A thumb lever on top of a pipette's grip locks the set volume. It swings 50°, half to each side of straight ahead, and must stay at both ends. Heights count from the grip's top face.

- **Frame:** a bore of 15.2 mm at −2.8, narrowing to 14.6 mm at −32.6.
- **Collet:** two jaws, left and right, with tops at −22.7 and spring fingers up to −24.2. Their rounded backs are 12.2 mm apart when free, and seat on the screw at 11.1 mm.
- **Volume screw:** 8.4 mm thick, it rises inside the stem as far as the stop pin.
- **Brake:** a greased 15 × 1 mm O-ring in a 16.85 mm seat, 1.1 mm deep in the top face.
- **Stop pin:** 2.5 mm, running front to back at −6.05, 2.9 mm beside the axis. It goes in after the lever and keeps it from lifting out.
- **Plunger:** a 2.5 mm hexagonal rod passes through; its button comes down to 6.4.
- **Hook:** it starts 14 mm in front, where it already stands about 0.9 high, and climbs to 1.7 at 21 mm.

The thumb may push with 50 N, 16 mm out. Steam, 121 °C. 5,000 yearly.

The lever has to close the jaws deep in the grip, so it has a tubular stem 24.3 mm long. All of it is one PPSU moulding, which stands steam and can spring a little.

**Locking.** The stem's bore is 12 mm, with two flats 10.7 mm apart. The jaws seat at 11.1 mm, so the flats go 0.2 mm further on each side. The foot springs oval and keeps the jaws pressed. It is 14.2 mm across, which leaves nearly 0.3 mm a side in the frame for this. The flats rest 10° past centre, so the jaws can't push the lever open.

**Staying put.** The stem squeezes the O-ring by 15%, and four ribs under the head keep it in its seat.

**Stopping.** A slot lets the pin through, and its two faces end the swing. 50 N × 16 mm is 0.8 N m, so these faces are to be tested first.

The thumb tab's underside rises at 17° to clear the hook, and starts from a step of 0.4 mm. Without the step, about 13° either side of straight ahead, the tab's lower edges would cross the hook's rear edge at a height of only 0.77 mm and foul it by about 0.15 mm. With it they pass at 1.17 mm, about 0.25 mm clear. A central tube with a 3.2 mm bore guides the rod.

CAD program (build123d, mm):

```python
"""Lock lever. It is drawn from the underside of its head, 0.2 mm above the grip's top face.

GRIP_H, BAY_H, BAY_TOP, DECK_H, SCREW_H, DOWEL_H and LEVER_H count from the grip's lower edge.
"""

from math import cos, radians, tan
from build123d import *

WALL, DRAFT, PLAY = 1.5, 0.6, 0.1  # moulded wall, draft in degrees, clearance a side
LEAD = 0.8
TURNS = 18
RISE = TURNS * LEAD
OVERRUN = 0.5
GRIP_H = 101
BAY_H = 43.3
BAY_TOP = 66.3
BULKHEAD = 2.1
DECK_H = BAY_TOP + BULKHEAD
SHANK_L = 30.5
NUT_NOSE_L = 4.7
SCREW_H = BAY_H + NUT_NOSE_L + OVERRUN * LEAD
DOWEL_D = 2.5
DOWEL_Y = 2.9
DOWEL_H = SCREW_H + SHANK_L + RISE + OVERRUN * LEAD + DOWEL_D / 2
LEVER_H, LEVER_R, LEVER_T, LEVER_SWING = GRIP_H + 0.2, 11.7, 4.5, 50
LOBE_R, LOBE_AT, LOBE_ANGLE = 4, 8.8, 65
THUMB_REACH, THUMB_W, THUMB_L, THUMB_H, THUMB_SLOPE = 18, 6.5, 5.5, 5.6, 17
THUMB_STEP = 0.4  # lifts the whole slope, so that the tab's lower edges clear the hook's rear edge in mid-swing
STEM_R, STEM_ROOT, GUIDE_D, GUIDE_BORE = 7.1, 7.6, 5.6, 3.2  # the stem's foot springs oval over the shut jaws, clear of the frame
LEVER_RIBS, LEVER_RIB_T = 4, 1  # under the lever's head, they keep the O-ring in its seat
CAM_R, CAM_AF, CAM_PAST = 6, 10.7, 10  # two flats in the stem's bore shut the collet, and click so many degrees past centre
FINGER_H = 8.4
STEM_L = LEVER_H - DECK_H - FINGER_H - PLAY


def revolved(*points):
    """A solid about Z from its half section (radius, height)."""
    with BuildPart() as part:
        with BuildSketch(Plane.XZ):
            Polygon(*points, align=None)
        revolve(axis=Axis.Z)
    return part.part


def block(x, y, z):
    """A box between the given pairs of coordinates."""
    return Solid.make_box(*(abs(b - a) for a, b in (x, y, z)), Plane((min(x), min(y), min(z))))


def dowel_slot():
    """The lever's slot for the stop pin; its two ends meet the pin at the ends of the swing."""
    half = radians(LEVER_SWING / 2)
    apex = (DOWEL_Y - DOWEL_D / 2) / cos(half)
    with BuildPart() as part:
        with BuildSketch(Plane.XY.offset(DOWEL_H - LEVER_H)):
            Polygon((0, apex), (40, apex - 40 * tan(half)), (40, 40), (-40, 40), (-40, apex - 40 * tan(half)), align=None)
        extrude(amount=DOWEL_D / 2 + PLAY, both=True)
    return part.part


under, slot = LEVER_T - WALL, [DOWEL_H - LEVER_H + side * (DOWEL_D / 2 + PLAY) for side in (1, -1)]
guide = slot[0] + 0.3  # end of the tube that guides the plunger rod
with BuildPart() as part:
    with BuildSketch() as ring:
        Circle(LEVER_R)
        with PolarLocations(LOBE_AT, 2, -LOBE_ANGLE, 4 * LOBE_ANGLE):
            Circle(LOBE_R)
        with Locations((THUMB_REACH / 2, 0)):
            RectangleRounded(THUMB_REACH, THUMB_W, 1.5)
        fillet(ring.vertices().filter_by(lambda v: abs(Vector(v).length - LEVER_R) < 0.01), 3)
    extrude(amount=LEVER_T)
    draft(part.faces().filter_by(lambda face: abs(face.normal_at().Z) < 0.1), Plane.XY, 2)
    fillet(part.edges().group_by(Axis.Z)[-1], 0.8)
    with BuildSketch(Plane.XY.offset(under)), Locations((THUMB_REACH - 0.3 - THUMB_L / 2, 0)):
        RectangleRounded(THUMB_L, THUMB_W - 0.6, 1.2)
    extrude(amount=THUMB_H - under)
    fillet(part.edges().group_by(Axis.Z)[-1], 0.5)
    with BuildSketch(Plane.XZ):  # the thumb tab's underside steps and slopes up over the hook
        Polygon((LEVER_R + 0.2, 0), (LEVER_R + 8.2, 0), (LEVER_R + 8.2, THUMB_STEP + 8 * tan(radians(THUMB_SLOPE))),
                (LEVER_R + 0.2, THUMB_STEP), align=None)
    extrude(amount=LEVER_R, both=True, mode=Mode.SUBTRACT)
    add(revolved((STEM_ROOT, 0), (LEVER_R - WALL, 0), (LEVER_R - WALL - 0.1, under), (STEM_ROOT + 0.1, under)), mode=Mode.SUBTRACT)
    with BuildSketch(), PolarLocations((STEM_ROOT + LEVER_R - WALL) / 2, LEVER_RIBS):
        Rectangle(LEVER_R - STEM_ROOT, LEVER_RIB_T)
    extrude(amount=under, taper=-DRAFT)
    add(block((LEVER_R, THUMB_REACH - 2.5), (-THUMB_W / 4, THUMB_W / 4), (0, under)), mode=Mode.SUBTRACT)
    add(revolved((0, 0), (STEM_ROOT, 0), (STEM_ROOT - 0.17, slot[0]), (STEM_ROOT - 0.2, slot[1]), (STEM_R, -STEM_L), (0, -STEM_L)))
    with BuildSketch(Plane.XY.offset(-STEM_L)):
        Circle(CAM_R)
        Rectangle(3 * CAM_R, CAM_AF, rotation=CAM_PAST - LEVER_SWING / 2, mode=Mode.INTERSECT)
    extrude(amount=STEM_L + under, taper=DRAFT, mode=Mode.SUBTRACT)
    add(revolved((0, guide), (GUIDE_D / 2, guide), (GUIDE_D / 2 + 0.15, under), (0, under)))
    add(revolved((0, guide), (GUIDE_BORE / 2 + 0.15, guide), (GUIDE_BORE / 2, LEVER_T), (0, LEVER_T)), mode=Mode.SUBTRACT)
    add(dowel_slot(), mode=Mode.SUBTRACT)

result = part.part
```
